A flat slide on the breaker's mechanism trips it whenever someone moves the breaker in its cradle. Three equal studs guide that slide, which makes 9,000 a year.

They stand on a steel plate 4 thick, in holes of 5 that are countersunk by 0.6 on the far face. Taking the lower front stud as datum, the second is 108 above it, and the third 68 behind and 28 below.

The slide is 3 thick, and its near face runs 7 from the plate. It moves up and down by as much as 12. Its slots are 6.2 wide at the second and third studs and 7 at the first. It must neither rub on the plate nor come off.

Loads are small: turning the trip shaft takes up to 155 N mm / 22 mm = 7 N, and a return spring adds a few more. The slide has to move freely in dust, with little grease.

With some 10 N to carry, distance and squareness matter here, and strength doesn't. A collar 10 in diameter and 6.9 long stands on the plate. It keeps the stud upright and holds the slide off the plate, with 0.1 of play before the slide's face.

The guiding part is 6 in diameter, which leaves 0.2 in the two narrow slots. It is 3.2 long for a slide 3 thick, so the slide is free by 0.1 on each face. Then comes a groove for an E-clip, 5 in diameter and 0.75 wide. With the clip off, the slide can be removed.

The shank of 5 goes through the plate and is riveted flush into the countersink, which needs no nut and can't work loose. C10C is a soft cold-heading steel that spreads there without cracking.

One stud serves all three places, because the differences lie in the slots. It is turned from bar and zinc plated.

CAD program (FreeCAD, mm):

```python
"""Interlock stud."""

import FreeCAD as App
import Part
from FreeCAD import Vector

SINK = 0.6  # depth of the countersink that a stud is riveted flush into
END_PLAY = 0.1
PLATE_T = 3
INTERLOCK_X = -48.5
FRAME_X = 36
FRAME_T = 4
FRAME_OUT = FRAME_X + FRAME_T


def spin(points):
    """Revolves a half section (radius, z) about z."""
    outline = [Vector(r, 0, z) for r, z in points]
    profile = Part.Face(Part.makePolygon(outline + outline[:1]))
    return profile.revolve(Vector(0, 0, 0), Vector(0, 0, 1), 360)


def stud(d, t, steps, edge=0.4):
    """Steps (diameter, length) that stand on sheet t thick at z = 0, with a shank d riveted through it."""
    # Rivet head and shank
    points = [(0, -t), (d / 2 + SINK, -t), (d / 2, -t + SINK), (d / 2, 0)]
    z = 0
    for width, long in steps:
        points += [(width / 2, z), (width / 2, z + long)]
        z += long
    # Chamfer at the free end
    r, _ = points.pop()
    points += [(r, z - edge), (r - edge, z), (0, z)]
    return spin(points)


CLIPS = {3.2: (7, 0.6), 4: (9, 0.7), 5: (11, 0.7), 6: (12, 0.7), 7: (14, 0.9), 9: (18.5, 1.1)}
GROOVES = {d: (d, t + 0.05) for d, (_, t) in CLIPS.items()}  # DIN 6799: diameter and width

gap = -INTERLOCK_X - PLATE_T / 2 - END_PLAY - FRAME_OUT

result = stud(5, FRAME_T, [(10, gap), (6, PLATE_T + 2 * END_PLAY), GROOVES[5], (6, 1.5)])
Part.show(result)
```
